A patrol robot's sensor head, about 1.8 kg with its lidar, has to stand with its underside 135.2 mm above a 5 mm aluminium plate and its centre of mass 120 mm higher still, and this part carries it. The plate has a 40 mm cable hole on the mast's axis and the head one of 44 mm, both plate and head can be drilled for screws on any circle between 55 and 80 mm, and between 26 and 57 mm above the plate the part passes a 70 mm hole in the roof. Three cables of up to 6 mm run up inside, shocks reach 3 g outdoors, and 20 are needed a year.

Strength hardly matters here: 1.8 kg at 3 g and 0.26 m gives 14 N·m, under 1 MPa in this tube. What counts is a stiff, square joint at each end and a clear way for the cables.

A thick tube does it without flanges. At 68 mm outside it passes the roof with 1 mm to spare all round, and its 52 mm bore is wider than the plate's cable hole. The 8 mm wall is chosen for the threads: four M4 holes, 9 mm deep, go straight into each end on a 60 mm circle, with 2 mm of metal on either side. The 14 N·m pulls on them with at most about 230 N each.

So the part is a length of 6061 tube, sawn a little long, faced square at both ends to 135.2 mm in a lathe, tapped at both ends in a jig and painted.

The model, in FreeCAD:

```python
"""Mast. Heights are from the ground; the top of the plate that it stands on lies at 653.8."""

import math
import FreeCAD as App
import Part
from FreeCAD import Vector

CABIN_TOP = 657
BODY_WALL = 3.2
MAST = (52, 68, 789)  # bore, diameter, top


def polar(radius, count, start=0):
    return [(radius * math.cos(a), radius * math.sin(a)) for a in (math.radians(start + 360 * k / count) for k in range(count))]


def tube(bore, d, start, end):
    outside = Part.makeCylinder(d / 2, end - start, Vector(0, 0, start))
    return outside.cut(Part.makeCylinder(bore / 2, end - start, Vector(0, 0, start)))


PITCH = {4: 0.7}


def tapped(spots, thread, start, end):
    """Blind tapped holes, with the drill's point."""
    along = Vector(0, 0, math.copysign(1, end - start))
    depth = abs(end - start)
    r = thread / 2 - PITCH[thread] / 2
    drill_depth = depth + 2 * PITCH[thread]
    tools = []
    for x, y in spots:
        at = Vector(x, y, start)
        major = Part.makeCylinder(thread / 2, depth + 0.3, at - along * 0.3, along)
        core = Part.makeCylinder(r, drill_depth, at, along)
        point = Part.makeCone(r, 0, 0.6 * r, at + along * drill_depth, along)
        tools.append(major.fuse([core, point]).removeSplitter())
    return tools


PLATE_TOP = CABIN_TOP - BODY_WALL
MAST_SPOTS = polar((MAST[0] + MAST[1]) / 4, 4, 45)
MAST_HOLES = tapped(MAST_SPOTS, 4, PLATE_TOP, PLATE_TOP + 9) + tapped(MAST_SPOTS, 4, MAST[2], MAST[2] - 9)

mast = tube(MAST[0], MAST[1], PLATE_TOP, MAST[2])
mast = mast.cut(MAST_HOLES)

result = mast
Part.show(result)
```
